A pair of these supports carries the lift motor of a robot arm, one on each side of the motor, which hangs between them.

1. Below: a milled seat on the aluminium frame with two M5 threads, 12 deep, 24 mm apart along the arm. The seat is 35 mm long, and its edge on the motor's side lies 6 mm from the threads' centre line; beyond its ends the frame lies 2 mm lower.
2. Above: a 5 mm motor plate, its underside 82 mm over that seat. Two slots for M5 screws, 48 mm apart and on the same centre line, let it slide to tension a belt.
3. Tension screws push on the support's rear face, 19 mm below the plate.
4. The motor's side is 16 mm from the centre line.
5. Belt pull: up to 250 N on each support, along the arm, 17 mm above the support's top.
6. The motor should lose heat into the frame.
7. 1600 a year.

The support has to be stiff along the arm and carry heat, and a solid block of aluminium does both. I saw it from 60 × 16 mm flat bar of 6061-T6 and face it to 82 mm; the bar's own sides need no machining. Half its thickness is 8 mm, which leaves 8 mm to the motor.

The 60 mm side lies along the belt's pull: 250 N × 99 mm on 16 × 60² / 6 = 9600 mm³ is about 2.6 MPa. The foot bears on only 35 × 14 mm of seat, where the same pull makes 9 MPa on 14 × 35² / 6 = 2860 mm³; two M5 screws at 5 kN each press it with 20 MPa, so the joint stays shut. As a heat path the block has roughly 0.062 / (167 × 0.00082) + 0.020 / (167 × 0.00091) = 0.6 K/W, with the screw holes taken off.

Two holes 24 mm apart are counterbored 62 mm deep from the top. That leaves 20 mm under the heads, so ordinary M5 × 30 screws reach the frame. Outside them, two M5 threads 48 mm apart hold the motor plate. The flat rear edge takes the tension screws.

The part in build123d (millimetres):

```python
"""Lift cheek."""

import math
from collections import namedtuple
from functools import cache
from build123d import *

Holes = namedtuple("Holes", "at way d depth kind seat pitch", defaults=("plain", None, None))
DOWN = (0, 0, -1)
PITCH = {3: 0.5, 4: 0.7, 5: 0.8, 6: 1.0, 8: 1.25, 10: 1.5}
CLEAR = {3: 3.4, 4: 4.5, 5: 5.5, 6: 6.6, 8: 9.0, 10: 11.0}
RUN_OUT = 4  # pitches drilled below a blind thread
DRAFT = 1.2


def drawn_in(height, angle=DRAFT):
    return height * math.tan(math.radians(angle))


Frame = namedtuple("Frame", "side corner_d pcd bolt pilot nose flange across tie_pcd stator_d rotor_d overhang back front_bearing rear_bearing "
                            "bearing_z")
SMALL = Frame(side=80, corner_d=104, pcd=90, bolt=5, pilot=50, nose=3, flange=11, across=80, tie_pcd=76, stator_d=66, rotor_d=40, overhang=14,
              back=10, front_bearing=(17, 35, 10), rear_bearing=(12, 28, 8), bearing_z=0)
Plate = namedtuple("Plate", "front rear slot_x pilot")
MOTOR_PLATE = Plate(41, -40, 24, SMALL.pilot)
LIFT_PLATE_Z = 552
CHEEK, CHEEK_SCREW_X, CHEEK_GRIP = (60, 16), 12, 20  # two aluminium cheeks carry the lift motor, and lead its heat into the frame
SEAM = 470


def rounded(points):
    """A face on XY through corners (x, y) or (x, y, radius)."""
    runs = []
    for before, here, after in zip(points[-1:] + points[:-1], points, points[1:] + points[:1]):
        p = Vector(*here[:2])
        if len(here) < 3:
            runs.append([p])
            continue
        a, b = (Vector(*before[:2]) - p).normalized(), (Vector(*after[:2]) - p).normalized()
        half = math.acos(a.dot(b)) / 2
        leg = here[2] / math.tan(half)
        runs.append([p + a * leg, p + (a + b).normalized() * (here[2] / math.sin(half) - here[2]), p + b * leg])
    edges = []
    for run, following in zip(runs, runs[1:] + runs[:1]):
        if len(run) == 3:
            edges.append(Edge.make_three_point_arc(*run))
        edges.append(Edge.make_line(run[-1], following[0]))
    return Face(Wire(edges))


def turned(profile):
    """A body of revolution about Z through corners (r, z) or (r, z, radius)."""
    return Solid.revolve(Plane.XZ * rounded(profile), 360, Axis.Z)


def drill(*patterns):
    """Cuts patterns of Holes from the part being built."""
    for holes in patterns:
        r, profile = holes.d / 2, [(0, 0)]
        if holes.seat:
            profile += [(holes.seat[0] / 2, 0), (holes.seat[0] / 2, holes.seat[1]), (r, holes.seat[1])]
        else:
            profile += [(r, 0)]
        if holes.kind == "tap":
            core, floor = r - PITCH[holes.d] / 2, holes.depth + RUN_OUT * PITCH[holes.d]
            profile += [(r, holes.depth), (core, holes.depth), (core, floor), (0, floor + drawn_in(core, 20))]
        else:
            profile += [(r, holes.depth), (0, holes.depth)]
        with Locations(*(Plane(mouth, z_dir=holes.way) for mouth in holes.at)):
            add(turned(profile), mode=Mode.SUBTRACT)


CHEEK_HEIGHT = LIFT_PLATE_Z - SEAM
CHEEK_HOLES = Holes([(side * CHEEK_SCREW_X, 0, CHEEK_HEIGHT) for side in (1, -1)], DOWN, CLEAR[5], CHEEK_HEIGHT, seat=(9.5, CHEEK_HEIGHT - CHEEK_GRIP))
CHEEK_TAPS = Holes([(side * MOTOR_PLATE.slot_x, 0, CHEEK_HEIGHT) for side in (1, -1)], DOWN, 5, 12, "tap")


@cache
def make_cheek():
    with BuildPart() as cheek:
        with BuildSketch():
            Rectangle(*CHEEK)
        extrude(amount=CHEEK_HEIGHT)
        drill(CHEEK_HOLES, CHEEK_TAPS)
    return cheek.part


result = make_cheek()
```
